- Lower tail cover of a wheeled indoor robot. 100 a year, sold for at least three years.
- Datum: floor under the wheel axle; y forward.
- Hangs under a chassis whose brims lie at height 42, with M3 threads at (±77, −60), (±126, −142) and (±126, −262).
- Batteries inside: x ±63 to ±140, y −125 to −307.
- Castor: swivels at y −244 and sweeps a 113 mm circle through the floor.
- Tyres: from x = ±126 outward, back to y −108 at the crown; the shoulder is rounded, and the inner face ends at y −93.
- Front cover: meets at x = ±117, on a seam that leans 3°, from y −45 at the rim to −36 at the underside.
- Lid: rests on the rim at height 205 and snaps into the side walls at y −160 and −275.
- Stop button in a well of the lid, centred at y −300, height 183, tipped 45° to the rear; a hand reaches it through the tail.
- Tail also holds a light, 190 × 16 mm, at height 98, and a 12 mm button at 150.
- Room: 390 mm behind the axle, 200 mm to each side.

This is the largest cover, a tub 306 mm wide, and printing it is dear. With the tool paid off over three years I estimate moulding at two fifths of the cost, so it is black ABS with 2.5 mm walls and 0.6° of draft.

The plan follows the neighbours: 234 mm wide between the tyres, then 306 mm round the batteries, closed by an arc at y −344. The underside rises at the tail.

The rim stays open upward, so the core pulls straight out. Only the tail's openings for light and button need a slide. The catch pockets, 0.9 mm deep, are undercuts; I mill them afterwards to save further slides.

At each chassis screw a boss rises to height 42. It is cored from below to keep the wall even, and the core hides the screw's head. The castor's hole is 118 mm, about 2.5 mm clear all round. A notch in the tail opens the way to the stop button.

The part in build123d (millimetres):

```python
"""Rear shell."""

import math
from collections import namedtuple
from build123d import *

BELLY_Z, SEAM_Z, DECK_Z = 37, 205, 224
WAIST_X, BOX_X = 117, 153  # half widths between and behind the wheels
WAIST_Y = -94
BOX_Y = -132
CORNER_Y = -305
TAIL_Y = -344
NOSE_Z = 75
TAIL_Z = 73
TAIL_R = (BOX_X**2 + (CORNER_Y - TAIL_Y) ** 2) / (2 * (CORNER_Y - TAIL_Y))
WALL, GAP = 2.5, 0.2  # covers, and their play
DRAFT, SEAM_LEAN = 0.6, 3  # of the shell's walls, and of its seam with the front cover
FLOOR_Z = BELLY_Z + WALL
LENS_W = 16
LENS_PLAY = 0.4
EYE_Z = 150
TAIL_LENS_Z = 98
TAIL_LENS_L = 190
STOP_AT = (0, -300, 183)
STOP_NOTCH = [(0, 50, 56), (27, 62, 64), (66, 114, 64)]  # height over the notch's floor at STOP_AT, square to it; width, length
LID_TABS_Y, LID_TAB_W, CATCH_Z, CATCH_DEPTH, CATCH_D = (-160, -275), 20, (194.5, 198.5), 0.9, 25
PANEL_HOLE = 12.3
DECK_T = 5
BULKHEAD_TOP = DECK_Z - DECK_T
CHASSIS_T = 3
CHASSIS_X = 62
SHELF_Z = 42
SHELL_SCREWS = [(s * x, y) for s in (-1, 1) for x, y in ((77, -60), (126, -142), (126, -262))]
CASTOR_Y = -244
MAST_W = 64
MAST_HALF = MAST_W / math.sqrt(2)
X, Y, Z = Vector(1, 0, 0), Vector(0, 1, 0), Vector(0, 0, 1)
CUT = Mode.SUBTRACT
STANDING = (Align.CENTER, Align.CENTER, Align.MIN)


def at(origin, z=Z, x=None):
    """The place at origin whose z and x point so."""
    return Location(Plane(origin, x_dir=x, z_dir=z))


def span(half):
    return -half, half


def lean(height, angle):
    """How far a line that leans by an angle moves aside over a height."""
    return height * math.tan(math.radians(angle))


def rod(start, along, d, length, mode=Mode.ADD):
    """A cylinder from start."""
    with Locations(at(start, along)):
        Cylinder(d / 2, length, align=STANDING, mode=mode)


Drilled = namedtuple("Drilled", "at along d depth thread sink reamed", defaults=(None, None, False))


def drill_holes(holes):
    """Cuts a table of holes; threads are plain, at their major diameter."""
    tools = []
    for hole in holes:
        plane = Plane(hole.at, z_dir=hole.along)
        tools.append(Solid.make_cylinder(hole.d / 2, hole.depth, plane))
        if hole.thread:
            tools.append(Solid.make_cylinder(hole.thread[0] / 2, hole.thread[1], plane))
        if hole.sink:
            tools.append(Solid.make_cone(hole.sink / 2, hole.d / 2, (hole.sink - hole.d) / 2, plane))
    add(tools, mode=CUT)


def drawn_in(z):
    """How far the draft takes the base's walls in at a height."""
    return lean(DECK_Z - z, DRAFT)


SEAM = Plane((0, -MAST_HALF, BULKHEAD_TOP), x_dir=X, z_dir=(0, 1, lean(1, SEAM_LEAN)))  # between front housing and rear shell
STOP = at(STOP_AT, (0, -1, 1), X)


def drafted(plan, floor):
    """A body from its plan at the deck down to a floor, with draft on its walls."""
    with BuildPart() as body:
        extrude(Pos(0, 0, DECK_Z) * plan, DECK_Z - floor, dir=-Z)
        draft(body.faces().filter_by(lambda f: abs(f.normal_at().Z) < 0.5), Plane.XY.offset(DECK_Z), -DRAFT)
    return body.part


def uprights(body):
    return body.edges().filter_by(lambda e: abs((e % 0.5).Z) > 0.9)


def room_in(body):
    """A cover's inside, rounded where its floor and sloped underside meet the walls."""
    with BuildPart() as room:
        add(body)
        floors = room.faces().filter_by(lambda f: f.normal_at().Z < -0.5 and f.center().Z < NOSE_Z)
        fillet(floors.edges().filter_by(lambda e: abs(SEAM.to_local_coords(e @ 0.5).Z) > 1), 1.2)
    return room.part


def rear_body(inset, z0, z1):
    """The tail's body between two heights, shrunk by inset; it is open toward the front."""
    corners = [(WAIST_X, 0), (WAIST_X, WAIST_Y), (BOX_X, BOX_Y), (BOX_X, CORNER_Y)]
    underside = Plane((0, CORNER_Y, BELLY_Z), z_dir=(0, TAIL_Z - BELLY_Z, CORNER_Y - TAIL_Y))
    with BuildSketch() as plan:
        with BuildLine():
            Polyline(*((-x, y) for x, y in reversed(corners)), *corners)
            ThreePointArc((BOX_X, CORNER_Y), (0, TAIL_Y), (-BOX_X, CORNER_Y))
        make_face()
        if inset:
            offset(amount=-inset, kind=Kind.INTERSECTION)
    with BuildPart() as body:
        add(drafted(plan.sketch, z0))
        fillet(uprights(body).filter_by(lambda e: e.center().Y < WAIST_Y / 2), 2)
        split(bisect_by=SEAM.offset(-GAP), keep=Keep.BOTTOM)
        if z1 < DECK_Z:
            split(bisect_by=Plane.XY.offset(z1), keep=Keep.BOTTOM)
        if z0 < TAIL_Z:
            split(bisect_by=underside.offset(inset))
    return body.part


def stop_notch(grow):
    with BuildPart() as notch:
        for z, width, length in STOP_NOTCH:
            with BuildSketch(Plane(STOP).offset(z if z else -grow)):
                Rectangle(width + 2 * grow, length + 2 * grow)
        loft(ruled=True)
    return notch.part


def moulded_shell():
    with BuildPart() as shell:
        add(rear_body(0, BELLY_Z, SEAM_Z))
        add([room_in(rear_body(WALL, FLOOR_Z, SEAM_Z)), stop_notch(0)], mode=CUT)
        with BuildSketch(Plane.XZ.offset(-TAIL_Y)):
            with Locations((0, TAIL_LENS_Z)):
                SlotOverall(2 * TAIL_R * math.sin(TAIL_LENS_L / 2 / TAIL_R) + 2 * LENS_PLAY, LENS_W + 2 * GAP)
            with Locations((0, EYE_Z)):
                Circle(PANEL_HOLE / 2)
        extrude(amount=CORNER_Y - TAIL_Y, dir=Y, mode=CUT)
        for x, y in SHELL_SCREWS:  # cored bosses
            rod((x, y, FLOOR_Z), Z, 8.4 + 2 * WALL, SHELF_Z - FLOOR_Z)
            rod((x, y, BELLY_Z), Z, 8.4, WALL, CUT)
        drill_holes([Drilled((x, y, FLOOR_Z), Z, 3.8, WALL) for x, y in SHELL_SCREWS])
        rod((0, CASTOR_Y, BELLY_Z), Z, 2 * (CHASSIS_X - CHASSIS_T), WALL, CUT)
    return shell.part


CATCH_X = BOX_X - WALL - drawn_in(CATCH_Z[0])  # the wall's inner face


def catch_pockets():
    with BuildSketch(Plane.XY.offset(CATCH_Z[0])) as pockets:
        with Locations(*((x, y) for x in span(CATCH_X + CATCH_DEPTH - CATCH_D / 2) for y in LID_TABS_Y)):
            SlotCenterToCenter(LID_TAB_W, CATCH_D, rotation=90)
    return pockets.sketch


with BuildPart() as shell:
    add(moulded_shell())
    extrude(catch_pockets(), CATCH_Z[1] - CATCH_Z[0], mode=CUT)  # milled for the lid's catches

result = shell.part
```
